A mast has to come off the top of a bearing tube for service and go back in line. The tube is 140 mm in outside diameter, and its end face is the datum. The mast's own flange lies on that face: 200 mm across, 12 mm thick, with eight 11 mm holes for M10 screws and two 8 mm dowel holes, all on a 172 mm circle. The dowels lie on the arm's centre line and the screws start 22.5° from it. Design the mating piece on the tube. It takes a tilting moment of about 1.3 kN·m, an upward pull of about 6 kN, and 0.6 kN·m of twist when the arm meets its end stop. The mast's flange also closes the grease space in the tube. Yearly need: 120.

The joint needs a flat ring, flush with the tube's end, that carries threads and dowels. It is plasma cut from S235, welded to the tube and then faced square to it, since welding would leave the mast leaning and the grease space open.

The worst screw takes 4 × 1.3 kN·m / (8 × 172 mm) = 3.8 kN from tilting and 0.75 kN from the pull, which is modest for an M10. The ring is 20 mm thick, so a 30 mm screw through the mast's 12 mm flange gets 18 mm of thread.

The bore is turned to 140.4 mm to slip over the tube, since plasma can't hold 0.4 mm of play through a 20 mm plate. The outside matches the mast's 200 mm. The two dowels take the twist, about 3.5 kN each, and their 7.98 mm holes grip them. They are reamed together with the mast's, so the pair always lines up.

CAD program (FreeCAD, mm):

```python
"""Housing flange, from its underside; its top, at z = 20, is flush with the tube's end."""

import math

import FreeCAD as App
import Part
from FreeCAD import Vector

WELD_PLAY = 0.4  # a plate's hole over the tube that is welded into it
DOWEL_D = 8
DOWEL_PRESS = 0.02
DOWEL_HOLE = DOWEL_D - DOWEL_PRESS


def sin(degrees):
    return math.sin(math.radians(degrees))


def cos(degrees):
    return math.cos(math.radians(degrees))


def polar(radius, angle):
    return radius * cos(angle), radius * sin(angle)


def ring_of(pitch_circle, count, first=0):
    return [polar(pitch_circle / 2, first + 360 * k / count) for k in range(count)]


TURRET_D = 140
POST_FLANGE_D = 200
HOUSING_FLANGE_T = 20
POST_SCREWS, POST_DOWELS = ring_of(172, 8, 22.5), ring_of(172, 2)


def holes(d, places):
    """Through holes along z."""
    return [Part.makeCylinder(d / 2, HOUSING_FLANGE_T + 2, Vector(x, y, -1)) for x, y in places]


flange = Part.makeCylinder(POST_FLANGE_D / 2, HOUSING_FLANGE_T)
flange = flange.cut(holes(TURRET_D + WELD_PLAY, [(0, 0)]))
flange = flange.cut(holes(10, POST_SCREWS))
flange = flange.cut(holes(DOWEL_HOLE, POST_DOWELS))

result = flange
Part.show(result)
```
